- Job: on the driven bogie of a rail robot, hold the front rollers and steady the pinion's shaft.
- Datum: rail's mid-plane, bogie's middle, top of the base. "Out" is away from the rail.
- Pinion axis 47 out. Ball bearing 24 x 5, top at 36.5 up, its outer ring bonded. Below it a 14.7 mm hub goes down into the base; an M5 set screw 10 up sweeps a radius of 8.4 and is tightened from outside.
- Tooth force up to 200 N, 54 up.
- Load roller: 22 mm, stud M8x1 x 12, axis 25 up, seat 24 out.
- Side rollers: 22 mm, studs M6 x 10, 20 each side and 32.8 out; seats at 36.5 facing up and 15.5 facing down.
- Rail flange to be caught if a roller fails: edge 22 out, top 14 up.
- Base: 20 mm bore on the pinion axis, M6 screws from below 26 each side and 56 out, front edge 68 out.
- 120 a year, dry room.

Mesh depends on the distance from the rollers to the pinion, so one milled 6061 block holds both.

The bearing sits in a 24.03 mm seat right under the pinion, where the tooth force has the shortest lever. A 3 mm spigot, 19.96 mm across, enters the base's bore and lines the shaft up with the gearbox.

Under the bearing the bore is 20 mm wide, so the set screw turns with 1.6 mm to spare; below that it narrows to 17. A 6.5 mm hole in the front lets the key in.

The tight spot is between this bore and the pockets of the lower side rollers. Their inner corners have a 12 mm radius, which leaves 1.85 mm of wall; a sharp corner would break into the bore. The load roller's thread runs through into the bore, and its 12 mm stud ends 1 mm short of it.

Two hooks reach 8 mm over the flange, 1.5 mm clear.

CAD program (FreeCAD, mm):

```python
"""Drive cheek. Heights count from the top of the rail, which lies 84 above the top of the base; out is toward -Y."""

import math
import FreeCAD as App
import Part
from FreeCAD import Vector

UP = Vector(0, 0, 1)
DOWN = Vector(0, 0, -1)
BACK = Vector(0, 1, 0)
FRONT = Vector(0, -1, 0)
BOTH = (-1, 1)
PITCH = {2: 0.4, 3: 0.5, 4: 0.7, 5: 0.8, 6: 1, 8: 1.25, 10: 1.5}
RAIL_W = 44
RAIL_H = 80
RAIL_FLANGE = 10
RACK_PITCH_Y = 24.5
MODULE = 1.5
PINION_TEETH = 30
BASE_TOP = -84
BASE_NOSE = 68
ROLLER_D = 22
LOAD_ROLLER = (10, 8, 12)
SIDE_ROLLER = (6, 6, 10)
TYRE_SQUEEZE = 0.2  # as set on the rail; in the bend each tyre gives 0.08 more, and the pinion backs 0.7 out of its 3 of mesh
SIDE_ROLLER_X, SIDE_ROLLER_Y = 20, (RAIL_W + ROLLER_D) / 2 - TYRE_SQUEEZE
LOAD_ROLLER_Z = RAIL_FLANGE - RAIL_H + ROLLER_D / 2
CHEEK_X = 32
CHEEK_Y = 24
CHEEK_STEM = 8
DRIVE_CHEEK_BACK = BASE_NOSE
HOOK_X = 12.5
HOOK_Y = 14
CHEEK_TOP, CHEEK_UNDER, CHEEK_BAR = -47.5, -68.5, RAIL_W / 2 + ROLLER_D + 2
DRIVE_CHEEK_SCREWS = [(s * 26, -56) for s in BOTH]
CHEEK_SPIGOT = 20
PINION_Y = -RACK_PITCH_Y - MODULE * PINION_TEETH / 2
PINION_SCREW_Z = -74
PINION_ROOM_D, PINION_ROOM_UNDER = 20, PINION_SCREW_Z - 4  # the pinion's set screw turns in this part of the cheek's bore
SHAFT_D = 15
BEARINGS = {"6004": (20, 42, 12, 27, None), "6802": (15, 24, 5, 17.9, None), "F6802": (15, 24, 5, 17.9, (26, 1)), "F6901": (12, 24, 6, 16.2, (26.5, 1.5)), "F695": (5, 13, 4, 7.6, (15, 1))}


def boss(shape, spots, d, height, way=UP):
    for p in spots:
        shape = shape.fuse(Part.makeCylinder(d / 2, height, Vector(*p), way))
    return shape


def drilled(shape, spots, d, depth, way=UP):
    """Holes into a face that looks that way."""
    for p in spots:
        shape = shape.cut(Part.makeCylinder(d / 2, depth, Vector(*p), way * -1))
    return shape


def tapped(shape, spots, m, depth, way=UP):
    """Blind threads, drilled three pitches deeper."""
    pitch = PITCH[m]
    shape = drilled(shape, spots, m, depth, way)
    return drilled(shape, spots, m - pitch, depth + 3 * pitch, way)


def countersunk(shape, spots, d, top, depth, way=UP):
    shape = drilled(shape, spots, d, depth, way)
    for p in spots:
        shape = shape.cut(Part.makeCone(top / 2, d / 2, (top - d) / 2, Vector(*p), way * -1))
    return shape


def outline(z, points, radius):
    """A polygon whose corners are rounded, each by its own third number if it has one."""
    corners = [Vector(p[0], p[1], z) for p in points]
    arcs = []
    for i, corner in enumerate(corners):
        r = points[i][2] if len(points[i]) > 2 else radius
        a = (corners[i - 1] - corner).normalize()
        b = (corners[(i + 1) % len(corners)] - corner).normalize()
        half_angle = a.getAngle(b) / 2
        reach = r / math.tan(half_angle)
        middle = corner + (a + b).normalize() * (r / math.sin(half_angle) - r)
        arcs.append((corner + a * reach, middle, corner + b * reach))
    edges = []
    for i, (start, middle, end) in enumerate(arcs):
        edges.append(Part.Arc(start, middle, end).toShape())
        edges.append(Part.LineSegment(end, arcs[(i + 1) % len(arcs)][0]).toShape())
    return Part.Face(Part.Wire(edges))


def cheek(side, wing, foot, screws=()):
    """A foot, and on it a wing with two side rollers above and two below. Beside the load roller two hooks reach over the flange, 1.5 clear of it."""
    half = [(HOOK_X, CHEEK_Y, 3.5), (HOOK_X, HOOK_Y, 1), (wing[0][0], HOOK_Y), *wing]
    solids = []
    for z, height, points in ((CHEEK_UNDER, CHEEK_TOP - CHEEK_UNDER, half), (BASE_TOP, CHEEK_UNDER - BASE_TOP, foot)):
        face = outline(z, [(s * x, side * y, *r) for s in BOTH for x, y, *r in points[::s]], 3)
        solids.append(face.extrude(Vector(0, 0, height)))
    shape = solids[0].fuse(solids[1]).removeSplitter()
    shape = drilled(shape, [(s * SIDE_ROLLER_X, side * SIDE_ROLLER_Y, CHEEK_TOP) for s in BOTH], SIDE_ROLLER[1], CHEEK_TOP - CHEEK_UNDER)
    return tapped(shape, [(x, y, BASE_TOP) for x, y in screws], 6, 15, DOWN)


PINION_SEAT = BEARINGS["6802"][1] + 0.03

driven = cheek(-1, [(CHEEK_X, DRIVE_CHEEK_BACK)], [(CHEEK_STEM, CHEEK_Y), (CHEEK_STEM, CHEEK_BAR, 12), (CHEEK_X, CHEEK_BAR), (CHEEK_X, DRIVE_CHEEK_BACK)], DRIVE_CHEEK_SCREWS)
driven = boss(driven, [(0, PINION_Y, BASE_TOP)], CHEEK_SPIGOT - 0.04, 3, DOWN)
driven = drilled(driven, [(0, -CHEEK_Y, LOAD_ROLLER_Z)], LOAD_ROLLER[1], -CHEEK_Y - PINION_Y, BACK)
driven = drilled(driven, [(0, PINION_Y, CHEEK_TOP)], SHAFT_D + 2, CHEEK_TOP - BASE_TOP + 3)
driven = drilled(driven, [(0, PINION_Y, CHEEK_TOP)], PINION_ROOM_D, CHEEK_TOP - PINION_ROOM_UNDER)
driven = countersunk(driven, [(0, PINION_Y, CHEEK_TOP)], PINION_SEAT, PINION_SEAT + 0.6, BEARINGS["6802"][2])
driven = drilled(driven, [(0, -DRIVE_CHEEK_BACK, PINION_SCREW_Z)], 6.5, DRIVE_CHEEK_BACK + PINION_Y, FRONT)

result = driven.removeSplitter()
Part.show(result)
```
